The floor closes an outdoor drone dock from below and ties frame, feet and heavy units together. Datum: centre of its underside; x across, y to the back, in mm.

- Side frames: inner faces at x ±241, four 4 mm rivets each at y ±65 and ±190, 13 up. Their ends turn inward at y ±262.
- End panels: inner faces at y ±275.
- Feet underneath: M8 bolts at (±124, ±223) and (±223, ±124). A foot pushes up with 370 N or pulls down with 45 N.
- Bulkhead: 4 mm rivets at x −85, −33, 19, y 219.
- Power supply, 1.1 kg: M4 on 150 × 50 about (−5, −128).
- Battery strap, 3.7 kg load: M4 threads at (30.5, 152.7), (205.5, 152.7).
- M6 earth studs: (−44, −240), (−222, −250), (−160, −192), (−82, −240).
- 13 mm drain hoses: (±160, 0).
- Stray water must escape.
- 10,000 a year; the blanking press takes 650 × 400; no welding.

Flattened, this piece measures about 519 × 549 mm. That is too large for the press, so it is cut by laser and bent. I take 2 mm galvanised steel: zinc protects it from stray water, and steel is three times as stiff as aluminium of the same thickness.

Two flanges, 22 mm high, take the side frames' rivets and stiffen the sheet beside the feet. They end at y ±228, clear of the frames' turned ends. Beyond them the plate narrows to 470 mm and runs on to y ±274.5, half a millimetre short of the end panels.

The M8 bolts get 9 mm holes, and the strap's two threads are pressed-in nuts in 5.4 mm holes, so nothing is welded. Four 3 mm weep holes near the front and back edges let water out.

The part in build123d (millimetres):

```python
"""Floor. Here z = 0 is the ground under the feet, and the floor's underside lies at z = 55."""

import math
from build123d import *

BODY_Y = 278
BODY_Z = 55  # underside, the height of the feet
WALL = 3  # panels and pad
FRAME_X = 243
SHEET = 2  # frame sheets
FLOOR_Z = BODY_Z + SHEET
FOOT_IN = 141
FOOT_BOLTS = [(-17, 82), (82, -17)]  # from the foot's inner corner, which lies at x = y = FOOT_IN
INNER_X = FRAME_X - SHEET
FLANGE, HOLE_LINE = 22, 13  # width of a flange and the line of its holes, from the outside of the bend
DECK_Z = 197
BULKHEAD_Y = 207
RIVET_HOLE = 4.1
CLINCH = {3: (4.2, 6.3, 1.5), 4: (5.4, 7.9, 2), 5: (6.4, 8.7, 2)}  # self-clinching nuts: shank, body and its height
EARTH_STUDS = [(-44, -240), (-222, -250), (-160, -192), (-82, -240)]  # for the earth terminal, the rod's lead (under the floor), the supply and the arrester
DRAINS = [(-160, 0), (160, 0)]
HOSE_D = 13
SUPPLY_AT = (-5, -128)
SUPPLY_PITCH = (150, 50)
BATTERY = (151, 98, 95)
BATTERY_AT = (118, 158.7)
STRAP_SCREW_Y = -6
X = Vector(1, 0, 0)
Z = Vector(0, 0, 1)
CUT = Mode.SUBTRACT
PLANES = {"x": (Plane.YZ, 1), "y": (Plane.XZ, -1), "z": (Plane.XY, 1)}


def slope(degrees):
    return math.tan(math.radians(degrees))


def oblong(w, h, at=(0, 0)):
    return [(at[0] + a * w / 2, at[1] + b * h / 2) for a, b in ((-1, -1), (1, -1), (1, 1), (-1, 1))]


def both_sides(points):
    """Half an outline, completed by its mirror image."""
    return [*points, *((-u, v) for u, v in reversed(points) if u)]


def inset(points, by):
    """The polygon with every edge moved inward."""
    corners = [Vector(*p) for p in points]
    turn = math.copysign(1, sum(a.cross(b).Z for a, b in zip(corners, corners[1:] + corners[:1])))
    moved = []
    for a, b, c in zip(corners[-1:] + corners, corners, corners[1:] + corners[:1]):
        m, n = Z.cross(b - a).normalized() * turn, Z.cross(c - b).normalized() * turn
        moved.append(tuple(b + (m + n) * (by / (1 + m.dot(n))))[:2])
    return moved


def outline(points, r=0):
    face = Face(Wire.make_polygon([(*p, 0) for p in points]))
    return face.fillet_2d(r, face.vertices()) if r else face


def prism(axis, points, a, b, r=0, draft=0):
    """A polygon (x y, x z or y z) drawn out along the third axis from a to b; with draft it narrows toward b."""
    plane, way = PLANES[axis]
    first, last, lean = plane.offset(way * a), plane.offset(way * b), abs(b - a) * slope(draft)
    if draft and not r:
        near, far = [first.from_local_coords(p) for p in points], [last.from_local_coords(p) for p in inset(points, lean)]
        sides = [(near[k - 1], near[k], far[k], far[k - 1]) for k in range(len(points))]
        return Solid(Shell([Face(Wire.make_polygon(corners)) for corners in (near, far, *sides)]))
    straight = Solid.extrude(first * outline(points, r), last.origin - first.origin)
    return straight.draft(straight.faces().sort_by(Axis(first.origin, plane.z_dir))[1:-1], Plane(first.origin, z_dir=last.origin - first.origin), draft) if draft else straight


def peg(point, way, d, length, draft=0):
    """A round boss or hole from a point; with draft it narrows along its way."""
    plane = Plane(origin=point, z_dir=way)
    return Solid.make_cone(d / 2, d / 2 - length * slope(draft), length, plane) if draft else Solid.make_cylinder(d / 2, length, plane)


def strip(axis, line, t, a, b):
    """Sheet of thickness t bent along its middle line, inner radius t, drawn out along the axis from a to b."""
    plane, way = PLANES[axis]
    points = [Vector(*p) for p in line]
    normals = [Z.cross(q - p).normalized() for p, q in zip(points, points[1:])]
    shifts = [(m + n) * (t / 2 / (1 + m.dot(n))) for m, n in zip(normals[:1] + normals, normals + normals[-1:])]
    with BuildSketch() as profile:
        Polygon(*[p + s for p, s in zip(points, shifts)], *[p - s for p, s in zip(points, shifts)][::-1], align=None)
        for p, s, m, n in zip(points[1:], shifts[1:], normals, normals[1:]):
            inward = s * math.copysign(1, m.cross(n).Z)
            fillet(profile.vertices().sort_by_distance(p + inward)[0], t)
            fillet(profile.vertices().sort_by_distance(p - inward)[0], 2 * t)
    return Solid.extrude(plane.offset(way * a) * profile.face(), plane.z_dir * (way * (b - a)))


SIDES = {"right": 1, "left": -1}
FLANGE_X = INNER_X - SHEET / 2  # middle of the flanges that lie against the side frames
FOOT_PLACES = [Rot(0, 0, 90 * k) * Pos(FOOT_IN, FOOT_IN, 0) for k in range(4)]
FLOOR_BOLTS = [tuple((place * Pos(*p)).position)[:2] for place in FOOT_PLACES for p in FOOT_BOLTS]
FLOOR_RIVETS = [(x, BULKHEAD_Y - SHEET / 2 + HOLE_LINE) for x in (-85, -33, 19)]
SUPPLY_SCREWS = oblong(*SUPPLY_PITCH, SUPPLY_AT)
STRAP_SCREW_X = BATTERY[0] / 2 + 12
STRAP_SCREWS = [(BATTERY_AT[0] + s * STRAP_SCREW_X, BATTERY_AT[1] + STRAP_SCREW_Y) for s in (-1, 1)]


def frame_rivets(hand):
    """y and z, in the product, where floor, deck and bulkhead are riveted to a side frame."""
    bulkhead = BULKHEAD_Y + SIDES[hand] * (SHEET / 2 - HOLE_LINE)
    return {"floor": [(y, BODY_Z + HOLE_LINE) for y in (-190, -65, 65, 190)], "deck": [(y, DECK_Z + HOLE_LINE) for y in (-160, -40, 80)],
            "bulkhead": [(bulkhead, z) for z in (130, 200, 265)]}


def rivet_holes(kind):
    return [peg((s * FRAME_X, y, z), X * -s, RIVET_HOLE, 2 * SHEET) for hand, s in SIDES.items() for y, z in frame_rivets(hand)[kind]]


def round_holes(*patterns):
    """A sketch of round holes from pairs of diameter and places."""
    return Sketch([Pos(*p) * Face(Wire.make_circle(d / 2)) for d, places in patterns for p in places])


middle = BODY_Z + SHEET / 2
with BuildPart() as floor:
    add(strip("y", both_sides([(FLANGE_X, BODY_Z + FLANGE), (FLANGE_X, middle)]), SHEET, -228, 228))
    add(prism("z", oblong(2 * INNER_X - 12, 2 * (BODY_Y - WALL) - 1), BODY_Z, FLOOR_Z, 3))
    with BuildSketch(Plane.XY.offset(BODY_Z)):
        add(round_holes((9, FLOOR_BOLTS), (RIVET_HOLE, FLOOR_RIVETS), (4.5, SUPPLY_SCREWS), (CLINCH[4][0], STRAP_SCREWS), (6, EARTH_STUDS), (HOSE_D, DRAINS)))
        with GridLocations(120, 500, 2, 2):
            Circle(3 / 2)  # weep holes
    extrude(amount=SHEET, mode=CUT)
    add(rivet_holes("floor"), mode=CUT)

result = floor.part
```
